Job: the handle of a four-pole door switch, turned a quarter turn clockwise to ON and padlocked in OFF.

Datum: shaft axis, OFF, and the back edge of the front plate; heights toward the hand, angles anticlockwise from the right.

- Shaft: 6 mm square, its corner at 45° bevelled 1.5 mm, front end at 27, tapped M3. The knob must fit one way only. An M3 x 12 screw with a 0.5 mm sealing washer holds it.
- Plate: a web at 4.8 limits the hub. An O-ring, 12 inside, cord 1.5, sits on a ledge at 7.1 in a 14.5 mm bore whose boss ends at 9.1. Four screw heads, 5.5 mm across, stand under the knob on a 36 x 36 mm pattern, up to 10.1.
- Collar on the plate: radius 28.8 to 31.8, up to 22, with 9 mm windows from 8.5 to 19 at -70, 40 and 150° for shackles of 5 to 8 mm, and one at 180° for a position mark. In ON no shackle may pass.
- Loads: 150 N on the handle's end; 165 N from one padlock.
- At most 48 high. Gloves, washing down.
- 100,000 a year.

A shackle has to pass from inside the knob, through the collar and back over its rim, so the knob is a dish. The bowl has a radius of 26.5 mm and leaves room for three padlocks round a central grip. Its skirt runs 0.5 mm inside the collar. Openings in the skirt meet the windows in OFF; after a quarter turn the nearest are 20° apart, and the skirt leaves a slit of about 2 mm at most.

The grip is a pointed bar across the dish that rises to about 41 mm. It is hollow, with walls near 1.7 mm, so that most of the moulding cools evenly. Its blunt end is 3.4 mm thick above the rim, and the boss round the socket about 3 mm; these cool last and may show sinks. PA6-GF30 gives it the stiffness for 150 N at its end.

The hub is 12 mm across for the O-ring, and ribs beside it keep the ring in its seat. The keyed socket takes in 13 mm of the shaft. The bevel costs about a fifth of the bearing, so at 4.5 N m the pressure peaks near 3 x 4500 / (0.8 x 13 x 6²) = 36 MPa if the whole length bears. Draft leaves 0.08 mm of play at the shaft's front end and 0.35 mm at the mouth, so the front end bears first and beds in. 5 mm of it would carry the torque at 94 MPa, still under the 110 MPa or so of moist PA6-GF30. The screw head sits in a recess above.

Blocks on the core shut off the shackle openings, so the tool needs no slides.

The part in build123d (millimetres):

```python
"""Knob."""

from build123d import *

ADD, CUT = Mode.ADD, Mode.SUBTRACT
AXIS = [(0, 0)]
DRAFT = 0.6
WALL = 2
PLATE_T = 8.5
COLLAR_R, COLLAR_BORE_R, COLLAR_TOP = 31.8, 28.8, 22
LOCK_ANGLES = (-70, 40, 150)
WINDOW_W = 9
WINDOW_TOP = 19
HUB_D = 12
SEAL_BORE = 14.5
SEAL_SEAT = 7.1
KNOB_R, KNOB_RIM, KNOB_WALL = 30, (COLLAR_TOP + 0.4, 24), 1.7
DISH_R, DISH_FLOOR, DISH_CORNER = 26.5, 11, 8
GRIP_TOP, GRIP_SLOPE, GRIP_END = 37, 8.5, 42
GRIP_ROOT, GRIP_CROWN = (-20.5, 7.2, 29.6, 5), (-14.3, 4.8, 29.2, 2.3)  # tip, half width, tail, half width of the tail
SHACKLE_R, SHACKLE_TOP, POINTER = 22.8, 21, (18, 23.5)
SHAFT = 6
SHAFT_FRONT = 27
SOCKET_MOUTH = 14
KNOB_SEAT = 29.5
SHAFT_BEVEL = 1.5


def prism(places, size, start, end, mode=ADD, plane=Plane.XY, taper=DRAFT):
    """A boss or pocket at each place, round or oblong, that narrows from start to end."""
    with BuildSketch(plane.offset(start), mode=Mode.PRIVATE) as outline:
        with Locations(*places):
            Rectangle(*size) if isinstance(size, tuple) else Circle(size / 2)
    extrude(outline.sketch, end - start, taper=taper, mode=mode)


def keyed_square(size, start, end, mode=ADD, taper=DRAFT):
    """The shaft's section: one corner is bevelled, so that the knob fits one way only."""
    with BuildSketch(Plane.XY.offset(start), mode=Mode.PRIVATE) as outline:
        Rectangle(size, size)
        chamfer(outline.vertices().sort_by_distance((size, size))[0], SHAFT_BEVEL)
    extrude(outline.sketch, end - start, taper=taper, mode=mode)


def dish(wall=0):
    """The knob's bowl as a solid: its inside, or with a wall its outside."""
    with BuildPart(mode=Mode.PRIVATE) as bowl:
        with BuildSketch(Plane.XZ) as outline:
            Polygon((0, DISH_FLOOR - wall), (DISH_R + wall - 1, DISH_FLOOR - wall), (DISH_R + wall, KNOB_RIM[1]), (0, KNOB_RIM[1]), align=None)
            fillet(outline.vertices().group_by(Axis.Y)[0].sort_by(Axis.X)[-1], DISH_CORNER + wall)
        revolve(axis=Axis.Z)
    return bowl.part


def grip(wall=0):
    """The pointed bar of the knob: its outside, or with a wall the room inside it."""
    with BuildPart(mode=Mode.PRIVATE) as bar:
        for z, (tip, half, tail, tail_half) in ((DISH_FLOOR - WALL, GRIP_ROOT), (GRIP_END, GRIP_CROWN)):
            tip, half, tail, tail_half = tip + 2.5 * wall, half - wall, tail - 2 * wall, tail_half - 0.8 * wall
            with BuildSketch(Plane.XY.offset(z)):
                with BuildLine():
                    flank = Spline((tip, 0.3 + wall / 4), (0, half), (tail, tail_half), tangents=[(1, 0.65), (1, 0), (1, -0.11)])
                    Polyline((tip, 0), flank @ 0)
                    Polyline(flank @ 1, (tail, 0))
                    mirror(about=Plane.XZ)
                make_face()
        loft()
        split(bisect_by=Plane((0, 0, GRIP_TOP - wall)).rotated((0, -GRIP_SLOPE, 0)), keep=Keep.BOTTOM)
        if not wall:
            fillet(bar.faces().sort_by(Axis.Z)[-1].edges().sort_by(SortBy.LENGTH)[-2:], 0.25)
    return bar.part


def shackle_openings(mode=CUT):
    """In OFF they line up with the collar's windows, for three padlocks with shackles of 5 to 8 mm."""
    with BuildPart(mode=Mode.PRIVATE) as opening:
        for z, inset in ((PLATE_T, 0), (SHACKLE_TOP, 0.6)):
            with BuildSketch(Plane(((SHACKLE_R + COLLAR_R) / 2, 0, z))):
                RectangleRounded(COLLAR_R - SHACKLE_R - 2 * inset, WINDOW_W + 1.5 - 2 * inset, 3.5 - inset)
        loft(ruled=True)
        fillet(opening.edges().group_by(Axis.Z)[-1], 1.2)
    add([Rot(Z=angle) * opening.part for angle in LOCK_ANGLES], mode=mode)


under, skirt = DISH_FLOOR - KNOB_WALL, 2 * (COLLAR_BORE_R - 0.5)
with BuildPart() as room:  # where the grip may stand
    add(dish(KNOB_WALL / 2))
    prism(AXIS, 2 * KNOB_R, KNOB_RIM[1], GRIP_END, taper=0)
with BuildPart() as boss:
    prism(AXIS, HUB_D + 1.4, GRIP_END, under, taper=1)
    prism(AXIS, (SEAL_BORE + 4, 2), GRIP_END, under)  # its ribs keep the seal in
    add(grip(KNOB_WALL / 2), mode=Mode.INTERSECT)
with BuildPart() as knob:
    prism(AXIS, 2 * KNOB_R, *KNOB_RIM, taper=2)
    fillet(knob.edges().group_by(Axis.Z)[-1], 0.3)
    prism(AXIS, skirt, KNOB_RIM[0], DISH_FLOOR - 0.4, taper=1)  # in ON the skirt keeps a shackle out
    prism(AXIS, skirt - 3, DISH_FLOOR - 1, DISH_FLOOR + 2.5, CUT, taper=2)
    add(dish(KNOB_WALL))
    add(dish(), mode=CUT)
    shackle_openings()
    prism([(-sum(POINTER) / 2, 0)], (POINTER[1] - POINTER[0], WINDOW_W + 1), PLATE_T, WINDOW_TOP, CUT)
    add(grip() & room.part)
    add(grip(KNOB_WALL), mode=CUT)
    add(boss.part)
    prism(AXIS, HUB_D, under, SEAL_SEAT, taper=0)
    prism(AXIS, HUB_D, SEAL_SEAT, SEAL_SEAT - 2, taper=10)
    prism(AXIS, 9.4, SEAL_SEAT - 2, SOCKET_MOUTH, CUT, taper=1)
    keyed_square(SHAFT + 0.35, SOCKET_MOUTH, SHAFT_FRONT, CUT)
    prism(AXIS, 3.4, SHAFT_FRONT, KNOB_SEAT, CUT, taper=0)
    prism(AXIS, 6.6, GRIP_END, KNOB_SEAT, CUT)

result = knob.part
```
